Two upright walls carry the crankshaft, guide rod and motor of a small wooden walking robot. Design the wall; 40,000 are needed a year. Positions are (back, up) in mm from the crankshaft's axis.

- Crankshaft, 2.5 mm diameter, turns at (0, 0) at 128 rpm; about 17 N when the legs are held.
- Fixed guide rod, 2.5 mm, at (2, 40).
- Front plate: rear face at -3, lower edge 14 up, one slot 8.1 × 2.6 centred 29 up.
- Back plate: front face at 26, slots 8.1 × 2.6 centred 5 and 35 up.
- Upper motor shelf, 2.5 thick: underside 36.7 up, tab 12 wide centred 15 back.
- Lower motor shelf, 2.5 thick: top 11.7 up, tab 8 wide centred 18.05 back.
- The shelves set the gear mesh, so they must not shift front to back.
- Pupils join it with wood glue; dry indoor use.

Everything this wall does lies in one plane, so it is a flat outline laser cut from 2.5 mm plywood, which also suits the 2.6 mm slots of its neighbours. The plate is 29 × 48.5 mm and fills the space between front and back plates. One 8 mm tab at the front and two at the back stand 2.5 mm out, with corners rounded 0.3 mm so that they start easily.

Both rods get 2.7 mm holes in the bare wood. At 17 N the crankshaft presses with 17 / (2.5 × 2.5) = 2.7 MPa, and only while stalled. The wood ahead of that hole is just 1.65 mm wide, because the wall's front edge runs on straight below the front plate, which ends 14 mm above the crankshaft's axis.

The shelf slots are 2.6 mm high, which leaves 0.1 mm for glue, but exactly 12 and 8 mm long. Play there would open the mesh.

The part in build123d (millimetres):

```python
"""Body side. Sketched in v (back) and w (up), from the crankshaft's axis."""

from build123d import *

PLY = 2.5
TAB = 8
GLUE_GAP = 0.1  # a shelf's slot is this much higher than its tab is thick
CORNER = 1
ROD_D = 2.5
RUN_HOLE = ROD_D + 0.2  # a rod turns in the bare, waxed wood, at 0.1 MPa and 0.02 m/s in walking
LEAD_IN = 0.3
BODY_FRONT, BODY_BACK = -3, 26
BODY_BOTTOM, BODY_TOP = -5.5, 43
CHEST_TAB_W = 29
BACK_TABS_W = (5, 35)
GUIDE_V, GUIDE_W = 2, 40
MODULE = 0.5
TEETH = 50
WORM_D = 6
WORM_V = MODULE * TEETH / 2 + WORM_D / 2 - MODULE  # the crankshaft's play opens the mesh by 0.1, for a contact ratio of 1.67
MOTOR_L = 25
MOTOR_FACE_W = 11.7
UPPER_PLATE_W = MOTOR_FACE_W + MOTOR_L
MOTOR_TAB = 12
LOWER_PLATE_FRONT = 10.1  # clears the gear
LOWER_TAB_V = (LOWER_PLATE_FRONT + BODY_BACK) / 2
STANDING = (Align.CENTER, Align.MIN)

with BuildPart() as side:
    with BuildSketch():
        with Locations(((BODY_FRONT + BODY_BACK) / 2, BODY_BOTTOM)):
            RectangleRounded(BODY_BACK - BODY_FRONT, BODY_TOP - BODY_BOTTOM, CORNER, align=STANDING)
        with Locations((BODY_FRONT, CHEST_TAB_W), *[(BODY_BACK, w) for w in BACK_TABS_W]):
            RectangleRounded(2 * PLY, TAB, LEAD_IN)
        with Locations((0, 0), (GUIDE_V, GUIDE_W)):
            Circle(RUN_HOLE / 2, mode=Mode.SUBTRACT)
        with Locations((WORM_V, UPPER_PLATE_W + PLY / 2)):  # these two slots set the mesh, and have no play along v
            Rectangle(MOTOR_TAB, PLY + GLUE_GAP, mode=Mode.SUBTRACT)
        with Locations((LOWER_TAB_V, MOTOR_FACE_W - PLY / 2)):
            Rectangle(TAB, PLY + GLUE_GAP, mode=Mode.SUBTRACT)
    extrude(amount=PLY)

result = side.part
```
